The palm of a bionic hand needs a cover that goes on last over the working parts, straight along y. Datum: centre of the wrist face, x to the thumb, y out of the palm, z to the fingers.

- **Back cover:** meets it at y = 0; its edges run from x = ±24.5 at z = 11 to −39/42 at z = 103.
- **Wrist collar:** 49 mm across, ends at z = 11. A lip 45.8 mm across goes on to z = 12, inside the cover.
- **Frame:** its face is at y = 8.5, with screw heads to 10.5. M2 x 20 cap screws pass it at (±12.6, 16.8) and (1.4, 85) and need their heads seated at y = 10.5.
- **Fingers:** axes at y = −5; x = −26.2, −7.8, 10.6, 29; z = 97.5, 101.5, 103.5, 101.5. Curled, their 17 mm wide roots come 8.3 mm below the axes.
- **Thumb gear:** radius 11.8 about x = 22, y = 14, on a shaft that ends at z = 47.8. Its arm sweeps the thumb side from z = 23.7 to 46.4. A 2.5 mm cable passes below it.
- **Rim:** a separate strip fills it at x above 22, y below 6, up to z = 48.4.

A gripped object presses with 40 N. Make 200 a year.

This is a free-form shell with large openings, wanted 200 times a year, so I print it in PA12 powder; a mould would not pay. The wall is 1.5 mm. Three 6.4 mm bosses stand on the frame's face at y = 8.5 and pass the grip's push into it.

The same bosses take the cover screws. Each has a 2.3 mm hole and a 4.3 mm counterbore down to y = 10.5, which leaves 2 mm of nylon under the head and sinks the head below the skin.

At the top, four steps are cut 8.6 mm below the finger axes. Each is 18.6 mm wide, so neighbouring steps run together and no thin web stands between the curled fingers.

The thumb side is open from z = 23.2 to 48.6, which leaves 0.5 mm below the arm's sweep, 2.2 mm above it and 0.8 mm above the end of the shaft. Below that, a window from x = 16 outward lets the cable through. Because both openings run out through the rim, the cover slides on past the fitted gear. It starts at z = 11.2, just clear of the wrist collar. Over the collar's lip the full wall would have only 0.1 mm to spare at z = 12, in the middle of the palm, and powder printing scatters by 0.2 to 0.3 mm. So the wall is thinned from inside by 0.3 mm up to z = 12.5, which leaves 0.4 mm.

CAD program (CadQuery, mm):

```python
"""Palm cover."""

import math
import cadquery as cq

PALM_X = 1.4  # the palm's middle lies toward the thumb
FINGER_PITCH = 18.4
KNUCKLE_Y = -5
FINGERS = [(PALM_X + (i - 1.5) * FINGER_PITCH, z) for i, z in enumerate([97.5, 101.5, 103.5, 101.5])]  # x, z from little to index
DRIVE_FACE = 11
SWING_X = 22
GEARCASE_R = 11.8
PALM_ROWS = [(11.2, -24.7, 24.8, 24.7, 2), (16, -25.6, 25.9, 24, 2.05), (21, -27.2, 27.6, 22.6, 2.2), (26, -29.4, 30.2, 21, 2.5), (35, -33, 34, 19, 3.1),
             (50, -36.5, 38, 17.2, 4), (69, -38.4, 41, 15.6, 4.6), (88, -39.5, 42.7, 14.2, 5), (102.8, -39.6, 42.9, 13.4, 5)]  # z, x from, x to, depth, fullness
PALM_WALL = 1.5
LIP_EASE, LIP_EASE_TOP = 0.3, 12.5  # how much thinner the wall is over the wrist collar's lip, and up to which z
OPENING_Z = (23.2, 48.6)
FRAME_Y = KNUCKLE_Y + DRIVE_FACE
FRAME_T = 2.5
FRAME_BACK = FRAME_Y + FRAME_T
COVER_SCREWS, COVER_SEAT = [(-12.6, 16.8), (12.6, 16.8), (PALM_X, 85)], 10.5
LOOP_WINDOW_X = 16


def section(z, x0, x1, deep, n, whole=False, spans=20):
    """The outline across Z at z: x0 to x1 wide at y = 0, deep high. n: 2 an ellipse, 6 nearly square."""
    x, half, edges = (x0 + x1) / 2, (x1 - x0) / 2, []
    for high in (deep, -deep) if whole else (deep,):
        fine = []
        for k in range(401):
            t = k * math.pi / 400
            rise = abs(math.sin(t)) ** (2 / n) if 0 < k < 400 else 0
            fine.append(cq.Vector(x + half * math.copysign(abs(math.cos(t)) ** (2 / n), math.cos(t)), high * rise, z))
        run = [0]
        for a, b in zip(fine, fine[1:]):
            run.append(run[-1] + (b - a).Length)
        points, i = [fine[0]], 0
        for k in range(1, spans):
            s = run[-1] * k / spans
            while run[i + 1] <= s:
                i += 1
            points.append(fine[i] + (fine[i + 1] - fine[i]) * ((s - run[i]) / (run[i + 1] - run[i])))
        points.append(fine[-1])
        ways = [cq.Vector(0, math.copysign(run[-1] / spans, way * high), 0) for way in (1, -1)]
        edges.append(cq.Edge.makeSpline(points, tangents=ways, parameters=list(range(spans + 1)), scale=False))
    if not whole:
        edges.append(cq.Edge.makeLine(cq.Vector(x0, 0, z), cq.Vector(x1, 0, z)))
    return cq.Wire.assembleEdges(edges)


def even(rows, count):
    """Rows at even steps, on curves that pass through the given ones and never overshoot them."""
    steps = [math.hypot(b[0] - a[0], max(abs(v - u) for u, v in zip(a[1:4], b[1:4]))) for a, b in zip(rows, rows[1:])]
    rates = [[(v - u) / h for u, v in zip(a, b)] for a, b, h in zip(rows, rows[1:], steps)]
    slopes = [rates[0], *([2 * p * q / (p + q) if p * q > 0 else 0 for p, q in zip(a, b)] for a, b in zip(rates, rates[1:])), rates[-1]]
    out = []
    for i in range(count):
        s, k = i * sum(steps) / (count - 1), 0
        while k < len(steps) - 1 and s > steps[k]:
            s, k = s - steps[k], k + 1
        t, h = s / steps[k], steps[k]
        out.append([(1 + 2 * t) * (1 - t) ** 2 * a + t * (1 - t) ** 2 * h * p + t * t * (3 - 2 * t) * b + t * t * (t - 1) * h * q
                    for a, b, p, q in zip(rows[k], rows[k + 1], slopes[k], slopes[k + 1])])
    return out


def palm_skin(rows, wall=0):
    """Half of the palm; with a wall, the room inside it, which runs on past the rim and the ends."""
    rows = list(rows)
    if wall:
        rows = [(rows[0][0] - 1, *rows[0][1:]), *rows[1:-1], (rows[-1][0] + 1, *rows[-1][1:])]

    def lean(k, i):
        if rows[k][0] <= 12:
            return 1
        before, after = rows[max(k - 1, 0)], rows[min(k + 1, len(rows) - 1)]
        return math.hypot(1, (after[i] - before[i]) / (after[0] - before[0]))

    rows = [(z, x0 + wall * lean(k, 1), x1 - wall * lean(k, 2), deep - wall, n) for k, (z, x0, x1, deep, n) in enumerate(rows)]
    return cq.Workplane(obj=cq.Solid.makeLoft([section(*row, whole=wall > 0) for row in even(rows, 26)]))


def palm_shell():
    posts = cq.Workplane("XZ", origin=(0, FRAME_BACK, 0)).pushPoints(COVER_SCREWS).circle(3.2).extrude(-20)
    return palm_skin(PALM_ROWS).cut(palm_skin(PALM_ROWS, PALM_WALL).cut(posts))


half = FINGER_PITCH / 2
cover = palm_shell()

# Thinned from inside, to clear the wrist collar's lip
lip = cq.Workplane("XY").box(60, 31, LIP_EASE_TOP, centered=False).translate((-30, -1, 0))
cover = cover.cut(lip.intersect(palm_skin(PALM_ROWS, PALM_WALL - LIP_EASE)))

# Steps for the curled fingers, the opening for the thumb's gear and the window for its cable
for x, z in FINGERS:
    step = (
        cq.Workplane("XY")
        .box(2 * half + 0.2, 27.5, 120 - (z - 8.6), centered=False)
        .edges("|Y")
        .fillet(1.5)
        .translate((x - half - 0.1, 2.5, z - 8.6))
    )
    cover = cover.cut(step)

opening = (
    cq.Workplane("XY", origin=(0, 0, OPENING_Z[0]))
    .polyline([(SWING_X, -1), (50, -1), (50, 40), (5, 40), (SWING_X - GEARCASE_R - 0.6, 10)])
    .close()
    .extrude(OPENING_Z[1] - OPENING_Z[0])
)
window = cq.Workplane("XY").box(50 - LOOP_WINDOW_X, 41, OPENING_Z[0], centered=False).translate((LOOP_WINDOW_X, -1, 0))
cover = cover.cut(opening).cut(window)

# Screw holes, with the heads' seats open to the outside
cover = (
    cover.copyWorkplane(cq.Workplane("ZX", origin=(0, COVER_SEAT + 12, 0)))
    .pushPoints([(z, x) for x, z in COVER_SCREWS])
    .cboreHole(2.3, 4.3, 12, depth=15)
)

result = cover
```
